- Datum: bed z = 0, centre line x = 0, the strip clamp's two screws y = 0.
- Task: cover the free end of a linear slide, where a ball screw's tip turns and a steel dust strip is clamped.
- Body: 42 wide up to z 27, 38 wide from z 31.5, top z 42, end face y 4.
- Screw tip with clip: Ø9, axis z 28, out to y 6.5.
- Strip clamp on top: 18 × 7.6, screw heads up to z 45.9. It must stay reachable with this part fitted. A strip tail 10 wide runs back to y 7.5 at z 42.
- Fixing: M2.5 threads in the end face at x ±11.5, z 32.5.
- The table's cover comes as near as y −11, above z 42.7. Tool plates pass at z 51.
- No load but handling; indoors, 0 to 40 °C.
- 1,500 a year.

I mould it in ABS as one shell with 1.5 mm walls and a top 1.9 to 2.4 mm thick, which drops over the body's end from above. Seen from above it is a lens between two rounded ears, 46.2 mm wide. It stands 4 mm off the bed and stays under z 44.5, clear of tool plates. Its front edge lies about 4 mm from the table's cover.

The bowed back leaves room for the turning screw tip and the strip's tail. A window of 18.4 × 10.4 mm in the top lets the strip clamp stand free, so its screws can be retightened with the cap on. To draw the strip by its tail, the cap comes off.

The screws enter from behind. Each sits in a niche 6.6 mm wide, whose floor bears on the end face, so the screw presses a solid wall and doesn't bend the shell. The niches are the only features across the draw, and one slide forms both. The tall walls have 0.6° of draft, which costs about 0.4 mm over 40 mm.

The model, in FreeCAD:

```python
"""End cap."""

import FreeCAD as App
import Part
from FreeCAD import Vector
from math import radians, sin, tan

BODY_BACK = 172
BODY_HALF, NECK_HALF, BODY_TOP = 21, 19, 42
SHOULDER_LOW, SHOULDER_HIGH = 27, 31.5
DRAFT = 1
PLAY = 0.3  # round moulded, extruded and sawn faces that locate nothing
INSIDE_R = 0.6  # corners in the mouldings
CLEAR = {2.5: 2.9, 3: 3.4, 4: 4.5}
UP = Vector(0, 0, 1)
BACK = Vector(0, 1, 0)
FRONT = Vector(0, -1, 0)
SIDES = (1, -1)
FAR_Y = 168
END_SCREWS = [(11.5 * s, 32.5) for s in SIDES]  # x, z
SPOT_D = 6.4
LENS_HALF, LENS_FRONT, LENS_BACK, WAIST_FRONT, WAIST_BACK, LENS_TOP = 17.5, -7, 10.5, -1.5, 5.3, 44.2
EAR_IN, EAR_OUT, EAR_FRONT, EAR_BACK, EAR_TOP, EAR_R = 15, 23.1, -3.5, 9.5, 44.4, 3.2
EAR_SLOPE = ((20.3, EAR_TOP), (24, 36))
END_LOW, END_WALL, END_PAD = 4, 1.5, 11
END_WINDOW = (18.4, 10.4, 4.2)  # the strip's clamp and its screws stand free in it
NICHE_W, NICHE_Y = SPOT_D + 0.2, BODY_BACK - FAR_Y + END_WALL + 0.1  # two niches in its back take its own screws
NICHE_LOW = END_SCREWS[0][1] - NICHE_W / 2


def lean(depth, angle=DRAFT):
    return depth * tan(radians(angle))


def level(z):
    """The section plane at z, with sketch axes x and y."""
    return App.Placement(Vector(0, 0, z), App.Rotation())


def across(y):
    """The section plane at y, with sketch axes x and z."""
    return App.Placement(Vector(0, y, 0), App.Rotation(Vector(1, 0, 0), 90))


def both(half):
    """A symmetric outline from its right half."""
    return half + [(-p[0], *p[1:]) for p in reversed(half)]


def oblong(x, y, w, h, r):
    return [(x + a * w / 2, y + b * h / 2, r) for a, b in ((1, -1), (1, 1), (-1, 1), (-1, -1))]


def outline(points, plane):
    """A closed wire through corners (u, v) or (u, v, radius)."""
    corners = [plane.multVec(Vector(p[0], p[1], 0)) for p in points]
    count = len(points)
    bends = []
    for i, p in enumerate(points):
        corner = corners[i]
        r = p[2] if len(p) > 2 else 0
        if r:
            a = (corners[i - 1] - corner).normalize()
            b = (corners[(i + 1) % count] - corner).normalize()
            half = a.getAngle(b) / 2
            middle = corner + (a + b).normalize() * (r / sin(half) - r)
            bends.append((corner + a * (r / tan(half)), middle, corner + b * (r / tan(half))))
        else:
            bends.append((corner,))
    edges = []
    for i, bend in enumerate(bends):
        if len(bend) == 3:
            edges.append(Part.Arc(*bend).toShape())
        edges.append(Part.LineSegment(bend[-1], bends[(i + 1) % count][0]).toShape())
    return Part.Wire(edges)


def prism(points, y0, y1):
    return Part.Face(outline(points, across(y0))).extrude(BACK * (y1 - y0))


def rib(x, y, w, h, z0, z1, r=0, plane=level, angle=DRAFT):
    """A moulded rib, box or pocket, w x h at z0 and smaller by its draft at z1."""
    less = lean(abs(z1 - z0), angle)
    return Part.makeLoft([outline(oblong(x, y, w - 2 * k, h - 2 * k, r), plane(z)) for z, k in ((z0, 0), (z1, less))], True, True)


def slab(x, y, w, h, z0, z1, r=0):
    return Part.Face(outline(oblong(x, y, w, h, r), level(z0))).extrude(UP * (z1 - z0))


def body_way(y0, y1, pad):
    """The opening by which a cap straddles the body. pad: half the width that bears on the strip."""
    foot, neck, top = BODY_HALF + PLAY, NECK_HALF + PLAY, BODY_TOP + PLAY
    half = [(foot + lean(SHOULDER_LOW), 0), (foot, SHOULDER_LOW + 0.2), (neck + lean(10), SHOULDER_HIGH), (neck, top, 1.8)]
    return prism(both(half + [(pad + PLAY, top), (pad, BODY_TOP)]), y0, y1)


def lens(inset, z):
    front = [Vector(-LENS_HALF, WAIST_FRONT + inset, z), Vector(0, LENS_FRONT + inset, z), Vector(LENS_HALF, WAIST_FRONT + inset, z)]
    back = [Vector(LENS_HALF, WAIST_BACK - inset, z), Vector(0, LENS_BACK - inset, z), Vector(-LENS_HALF, WAIST_BACK - inset, z)]
    return Part.Wire([
        Part.Arc(*front).toShape(),
        Part.LineSegment(front[2], back[0]).toShape(),
        Part.Arc(*back).toShape(),
        Part.LineSegment(back[2], front[0]).toShape(),
    ])


def ear_form(inset=0):
    high, low = EAR_SLOPE
    ear = Part.makeLoft([outline([(EAR_IN + k, EAR_FRONT + k), (EAR_OUT - k, EAR_FRONT + k), (EAR_OUT - k, EAR_BACK - k, EAR_R - inset),
                                  (EAR_IN + k, EAR_BACK - k, EAR_R - inset)], level(z))
                         for z, k in ((END_LOW, inset), (EAR_TOP + 1, inset + lean(EAR_TOP - END_LOW, 0.6)))], True, True)
    top = BODY_TOP if inset else EAR_TOP
    ear = ear.common(prism([(0, 0), (low[0] - inset, 0), (low[0] - inset, low[1]), (high[0] - inset / 2, top, 3 - inset), (0, top)],
                           2 * EAR_FRONT, 2 * EAR_BACK))
    return [ear, ear.mirror(Vector(0, 0, 0), Vector(1, 0, 0))]


def end_form(inset=0):
    ears, less = ear_form(inset), lean(LENS_TOP - END_LOW, 0.6)
    form = Part.makeLoft([lens(inset - less, END_LOW), lens(inset, BODY_TOP if inset else LENS_TOP)], True, True)
    if inset:
        form = form.fuse(body_way(LENS_FRONT - 2, BODY_BACK - FAR_Y + PLAY, END_PAD))
    else:
        form = form.makeFillet(0.8, [e for e in form.Edges if e.CenterOfMass.z > LENS_TOP - 0.01])
    form = form.multiFuse(ears).removeSplitter()
    for x, z in END_SCREWS if inset else []:  # the niches' backs bear on the body's end face
        form = form.cut(rib(x, BODY_BACK - FAR_Y + 4, NICHE_W + 2 * END_WALL, 8, BODY_TOP + PLAY, NICHE_LOW - END_WALL, INSIDE_R, angle=0.55))
    return form


def end_niches():
    niches = []
    for x, z in END_SCREWS:
        niches.append(rib(x, (BODY_TOP + NICHE_LOW) / 2, NICHE_W, BODY_TOP - NICHE_LOW, LENS_BACK + 1, NICHE_Y, 1.5, plane=across))
        niches.append(Part.makeCylinder(CLEAR[2.5] / 2, NICHE_Y - BODY_BACK + FAR_Y, Vector(x, NICHE_Y, z), FRONT))
    return niches[0].multiFuse(niches[1:])


outside, room, niches = end_form(), end_form(END_WALL), end_niches()
cap = outside.cut(room).cut(niches)
cap = cap.cut(slab(0, 0, *END_WINDOW[:2], BODY_TOP, LENS_TOP, END_WINDOW[2]))

result = cap.removeSplitter()
Part.show(result)
```
